In a spraying drone's frame, two side beams butt square against the rear face of a cross beam. Each joint needs a piece in its inner corner that holds the side beam on.

- Datum: the vertical corner line where the two faces meet, at the beams' mid-height. Both beams are 80 mm high.
- Each face has two M5 threaded inserts, 19 mm from the corner line, 30 mm above and below mid-height.
- Load: tank and battery try to drop the side beam's rear end. At full thrust this is 40 N m a joint.
- Room: a tank's 45° corner face passes 30 mm from the corner line, measured square to that face. Screw heads must clear it too.
- Outdoors, with rain and farm chemicals.
- 2,000 a year.

The job is a plain right angle, so I saw it from standard 30 × 30 × 3 mm angle in 6061-T6, drill it in a jig and anodise it. No die or mould is needed.

It is 76 mm long, 2 mm short of each beam edge, so the screws can stand 60 mm apart. Under 40 N m the joint pivots on its lower edge, and the upper screw, 70 mm above, pulls with 570 N. That force bends the leg between screw and corner: 570 N × 16 mm over half the length, 38 mm wide and 3 mm thick, gives 160 MPa. 6061-T6 yields at about 240 MPa, so 3 mm is enough.

The four holes are 5.5 mm, which leaves the M5 screws room to meet inserts in two separate beams. The leg tips come 23 mm out toward the tank's corner face, and the screw heads less, so both clear its 30 mm.

The part in build123d (millimetres):

```python
"""Corner cleat."""

import math
from collections import namedtuple
from functools import cache
from build123d import *

X = Vector(1, 0, 0)
Y = Vector(0, 1, 0)
BOTH = (1, -1)
CUT = Mode.SUBTRACT
PITCH = {3: 0.5, 4: 0.7, 5: 0.8, 6: 1.0, 8: 1.25}  # ISO 261 coarse
Bore = namedtuple("Bore", "at along d depth kind", defaults=["through"])


def facing(at, z_dir, x_dir=None):
    return Plane(Vector(at), x_dir=x_dir, z_dir=z_dir).location


RAIL_SCREW_Z = 30
CLEAT_LEG, CLEAT_T, CLEAT_H, CLEAT_HOLE = 30, 3, 76, 19


def blended(points, radii, closed):
    """Straight lines through points, with an arc of the given radius in each corner."""
    stops = []
    for k, (here, r) in enumerate(zip(points, radii)):
        if not r:
            stops.append((here, None, here))
            continue
        back, on = (points[k - 1] - here).normalized(), (points[(k + 1) % len(points)] - here).normalized()
        half = math.radians(back.get_angle(on)) / 2
        stops.append((here + back * (r / math.tan(half)), here + (back + on).normalized() * (r / math.sin(half) - r), here + on * (r / math.tan(half))))
    edges = []
    for k, (start, middle, end) in enumerate(stops):
        if middle is not None:
            edges.append(Edge.make_three_point_arc(start, middle, end))
        if closed or k + 1 < len(stops):
            edges.append(Edge.make_line(end, stops[(k + 1) % len(stops)][0]))
    return Wire(edges)


def outline(corners, plane=Plane.XY):
    """A sketch face from corners (u, v) or (u, v, radius)."""
    if sum(a[0] * b[1] - a[1] * b[0] for a, b in zip(corners, [*corners[1:], corners[0]])) < 0:
        corners = corners[::-1]
    return Face(blended([plane.from_local_coords((*c[:2], 0)) for c in corners], [c[2] if len(c) > 2 else 0 for c in corners], True))


def pad(corners, plane, start, end, mode=Mode.ADD):
    extrude(outline(corners, plane.offset(start)), end - start, dir=plane.z_dir, mode=mode)


def core_hole(hole):
    """Diameter and full depth of the drill under a tap."""
    return round(hole.d - PITCH[hole.d] + 0.01, 1), hole.depth + 3 * PITCH[hole.d]


def drill(holes):
    """Cuts holes; blind ones end in the drill's 118 degree point."""
    tools = []
    for hole in holes:
        d, depth = core_hole(hole) if hole.kind == "blind tap" else (hole.d, hole.depth)
        profile = [(0, -0.5), (hole.d / 2, -0.5), (hole.d / 2, hole.depth)]
        profile += [(d / 2, hole.depth), (d / 2, depth)] if hole.kind == "blind tap" else []
        profile += [(0, depth + 0.3 * d * hole.kind.startswith("blind"))]
        tools.append(facing(hole.at, hole.along) * Solid.revolve(outline(profile, Plane.XZ), 360, Axis.Z))
    add(tools, mode=CUT)


CLEAT_HOLES = [hole for i in BOTH for hole in (Bore((CLEAT_HOLE, 0, i * RAIL_SCREW_Z), Y, 5.5, CLEAT_T + 1), Bore((0, CLEAT_HOLE, i * RAIL_SCREW_Z), X, 5.5, CLEAT_T + 1))]


@cache
def make_corner_cleat():
    with BuildPart() as cleat:
        pad([(0, 0), (CLEAT_LEG, 0), (CLEAT_LEG, CLEAT_T), (CLEAT_T, CLEAT_T), (CLEAT_T, CLEAT_LEG), (0, CLEAT_LEG)], Plane.XY, -CLEAT_H / 2, CLEAT_H / 2)
        drill(CLEAT_HOLES)
    return cleat.part


result = make_corner_cleat()
```
